- Seals the foot of a porcelain surge arrester, and opens if an arc inside raises the pressure.
- It lies in a round recess of 56 mm, over a vent chamber of 32 mm bore; both share one axis.
- On top of it press a rubber gasket, 55 mm outside and 46 mm inside, and a coil spring, 42 mm outside and 34 mm inside, with 140 N.
- Surge current passes from spring to foot through this part.
- The porcelain bears about 100 bar. Opening is wanted between 15 and 35 bar.
- Recess depth allows 0.3 mm for it.
- Sealed for life, −45 to +40 °C; 900 a year.

The part must be tight, conduct and tear early, which suits a plain disc of soft aluminium. In 1050-H14, with a shear strength near 65 MPa, a 0.3 mm disc over the 32 mm chamber shears at its edge at 4 × 0.3 × 65 / 32 = 2.4 MPa, or about 24 bar. That is in the middle of the range and a quarter of what the porcelain bears. Foil varies from batch to batch, so samples must be burst.

The diameter is 55.5 mm: it drops into the recess with 0.25 mm all round, and the gasket clamps its rim. The spring's inner edge lies outside the chamber, so its force goes straight into the foot and does not strain the free area.

No scoring is needed. The laser cuts the disc from foil.

CAD program (OpenSCAD, mm):

```openscad
// Bursting disc.

$fn = 192;

ARRESTER_RECESS = 56;
DIAPHRAGM_T = 0.3;

// an arc inside bursts it at about 25 bar, a quarter of what the porcelain bears
cylinder(d = ARRESTER_RECESS - 0.5, h = DIAPHRAGM_T);
```
